- Job: pull a cone into the slit tip of a peg, so that the tip spreads and grips a shoe last.
- Datum: the underside of the bracket that holds the peg. The peg rises from it to 92 mm, with a Ø5.5 bore.
- Cone: M5 thread, from 88.5 to 96 mm, locked on with adhesive. Nothing may stand out above it.
- Knob: M5 thread, 21 mm long, just below the datum. It must have thread left for removing the cone from the peg.
- The part mustn't turn with the knob. The peg's tip has cross slits, 1.6 mm wide, from 64 to 92 mm.
- Pull: up to 2 kN, from 2 N m on the knob.
- Dry indoor use; 1,500 a year.

Bright Ø5 rod in S235 already has the outside diameter of an M5 thread, so it only needs sawing, threading and one cross hole. Turning a thicker bar would add cost and gain nothing inside a Ø5.5 bore.

The rod is 128 mm long. It ends flush with the cone at 96 mm and reaches 32 mm below the bracket, about 11 mm past the knob. Both ends have 0.4 mm chamfers to start the threads.

A Ø1.5 hole, 16 mm from the cone's end, takes a cross pin. It lies at 80 mm, well inside the peg's slits, so the pin slides along a slit and stops the rod from turning.

That hole leaves the smallest section, about 12 mm². At 2 kN the pull alone makes about 165 MPa there, below the steel's 235.

CAD program (build123d, mm):

```python
"""Rod. z = 0 is its cone end, 96 mm above the underside of the bracket; its other end, about 11 mm past the knob, lies at z = -128."""

import math
from build123d import *

EDGE = 0.4  # lead-in chamfers
PEG_END = 92
CONE_TRAVEL = 0.6
CONE_HEAD_T = 3.4
NIB_D = 1.5
NIB_AT = 16
ROD_OUT = 32


def broken(outline):
    """The corners of a turned outline; a third number chamfers that corner."""
    points = []
    for k, (r, z, *size) in enumerate(outline):
        for other in (outline[k - 1], outline[(k + 1) % len(outline)]) if size else [None]:
            share = size[0] / math.dist((r, z), other[:2]) if other else 0
            points.append((r + share * (other[0] - r), z + share * (other[1] - z)) if other else (r, z))
    return points


def spin(outline, mode=Mode.ADD, rounds=()):
    """Revolves an outline of (radius, z) about z; rounds: (number of a corner, its radius)."""
    with BuildSketch(Plane.XZ) as half:
        with BuildLine():
            Polyline(*broken(outline), close=True)
        make_face()
        for k, radius in rounds:
            fillet(half.vertices().sort_by_distance((*outline[k][:2], 0))[0], radius)
    revolve(half.sketch, Axis.Z, mode=mode)


def ring(inner, outer, low, high, edge=0, mode=Mode.ADD):
    corner = (edge,) if edge else ()
    spin([(inner, low, *corner * bool(inner)), (outer, low, *corner), (outer, high, *corner), (inner, high, *corner * bool(inner))], mode)


def bore(places, diameter, low, high):
    """Holes along z of each place, from low to high."""
    with Locations(*[place * Pos(0, 0, (low + high) / 2) for place in places]):
        Cylinder(diameter / 2, abs(high - low), mode=Mode.SUBTRACT)


CONE_HIGH = PEG_END + CONE_TRAVEL + CONE_HEAD_T
ROD_LONG = round(ROD_OUT + CONE_HIGH)
NIB_PLACE = Pos(0, 0, -NIB_AT) * Rot(0, 90, 0)

with BuildPart() as piece:
    ring(0, 2.5, -ROD_LONG, 0, EDGE)
    bore([NIB_PLACE], NIB_D, -3, 3)

result = piece.part
```
